- Two jobs in a robot's wrist: a pivot for the swinging head, and a housing for the gear shaft on the same axis.
- Datum: the point where the shaft axes cross; heights run outward along the pivot axis.
- Fork cheek, aluminium: 62 mm H7 bore from 53 to 66.5, with a flat outer face at 66.5 on which a 0.5 mm shim lies. Eight M5 threads on a 76 mm circle go in from that face. The pocket outside is 88 mm across.
- Head: ball bearing 55 × 80 × 13 at 30 to 43; lip seal for a 60 mm track at 44 to 52.
- Shaft: two ball bearings 12 × 32 × 10, at 40 to 50 and 62 to 72; between them a lip seal 28 mm outside and 7 mm wide. A gear hub, 36 mm across, ends at 38; only its nose, 14.8 mm across, reaches the inner bearing at 40. The gear's toothed rim, 51 mm across, ends at 26.8.
- It goes in from outside, after the head is in place, and must come out again.
- Load: 6.3 kN radially at height 36.5. The head swings ±120° in gear oil.
- 600 a year.

Because it goes in from outside, every diameter must shrink inward: flange 86 mm, seat 62, seal track 60, journal 55. A short cone leads the track under its lip.

The load acts 16.5 mm inside the cheek: 6.3 kN × 16.5 mm = 104 Nm, which is about 5 MPa where the sleeve leaves its seat. Fit and wear matter more than strength, so it is tempered 42CrMo4, turned from bar. Seat, journal and the gear end's bores are cut in one chucking, which keeps them concentric, and the seal track is plunge-ground. Before these cuts the track is induction-hardened: a lip seal wants at least 45 HRC, and tempered bar has only about 30.

Inside are two 32 mm bearing seats with the lip seal between them. The journal's end reaches in over the gear's hub, with 2 mm to spare all round.

Eight M5 screws on a 76 mm circle clamp the flange. At about 10 kN each and a friction of 0.1 they hold 8 kN, even if the seat loosens when warm. Two M5 threads jack the sleeve out.

The part in CadQuery (millimetres):

```python
"""Trunnion sleeve."""

import cadquery as cq

CLEAR = {3: 3.4, 4: 4.5, 5: 5.5, 6: 6.6, 8: 9, 10: 11, 12: 13.5, 16: 17.5, 20: 22}  # ISO 273 medium
BEARING = {"6201": (12, 32, 10), "6911": (55, 80, 13)}  # bore, outside, width
PRESS, PUSH, END_PLAY = 0.01, 0.01, 0.05
SHAFT_SEAL = {"Sleeve shaft seal": (17, 28, 7), "Trunnion seal": (60, 85, 8)}
LIP_RAMP = (0.7, 2)  # rise and length of the cone that leads a track under its lip
MITRE_HUB = 36
MITRE_BACK = 40
SHIM = 0.5
SLEEVE_FLANGE_AT = 67
SLEEVE_END = 72
SLEEVE_SEAL_AT = MITRE_BACK + BEARING["6201"][2] + 1
TRUNNION_D = 62
TRUNNION_FLANGE_D = 86
TRUNNION_BOSS_Y = 53
TRUNNION_Y = 30
TRUNNION_BOLTS, TRUNNION_JACKS = (8, 76, 5, 22.5), (2, 76, 5, 0)  # count, d, thread, first

LEAD_IN = 0.5


def stepped(corners, edge=LEAD_IN):
    """A turned section, run counter-clockwise, with its square outside corners chamfered."""
    points, profile = [cq.Vector(*c) for c in corners], []
    for k, p in enumerate(points):
        a, b = p - points[k - 1], points[(k + 1) % len(points)] - p
        if a.cross(b).z > 0 and abs(a.dot(b)) < 1e-6 and min(a.Length, b.Length) > 2 * edge:
            start, end = p - a.normalized() * edge, p + b.normalized() * edge
            profile += [(start.x, start.y), (end.x, end.y)]
        else:
            profile.append((p.x, p.y))
    return profile


def sleeve_bore():
    """From the flange inward; heights count from the apex of the mitre pair."""
    _, ball_d, ball_width = BEARING["6201"]
    _, seal_d, seal_width = SHAFT_SEAL["Sleeve shaft seal"]
    seat, land = ball_d / 2, seal_d / 2 - 1.5
    shoulder, floor = SLEEVE_END - ball_width - END_PLAY, SLEEVE_SEAL_AT + seal_width
    return [
        (seat, SLEEVE_END),
        (seat, shoulder),
        (land, shoulder),
        (land, floor),
        (seal_d / 2, floor),
        (seal_d / 2, MITRE_BACK + ball_width),
        (seat, MITRE_BACK + ball_width),
        (seat, MITRE_BACK),
    ]


def trunnion_section():
    """Journal, seal track and seat; the journal reaches in over the gear's hub."""
    ball_bore, _, ball_width = BEARING["6911"]
    skirt, rim = MITRE_HUB / 2 + 2, TRUNNION_FLANGE_D / 2
    journal, track = (ball_bore - PUSH) / 2, SHAFT_SEAL["Trunnion seal"][0] / 2
    seat, step = (TRUNNION_D + PRESS) / 2, TRUNNION_Y + ball_width + SHIM
    return stepped([
        (skirt, TRUNNION_Y - 1),
        (journal, TRUNNION_Y - 1),
        (journal, step),
        (track - LIP_RAMP[0], step),
        (track, step + LIP_RAMP[1]),
        (track, TRUNNION_BOSS_Y - 1),
        (seat, TRUNNION_BOSS_Y),
        (seat, SLEEVE_FLANGE_AT),
        (rim, SLEEVE_FLANGE_AT),
        (rim, SLEEVE_END),
        *sleeve_bore(),
        (skirt, MITRE_BACK),
    ])


sleeve = cq.Workplane("XZ").polyline(trunnion_section()).close().revolve(360, (0, 0), (0, 1))

# Those for its screws, and two threads by which it is jacked out.
count, d, thread, first = TRUNNION_BOLTS
sleeve = (
    sleeve.faces(">Z").workplane(origin=(0, 0, 0))
    .polarArray(d / 2, first, 360, count)
    .hole(CLEAR[thread])
)
count, d, thread, first = TRUNNION_JACKS
result = (
    sleeve.faces(">Z").workplane(origin=(0, 0, 0))
    .polarArray(d / 2, first, 360, count)
    .hole(thread)
)
```
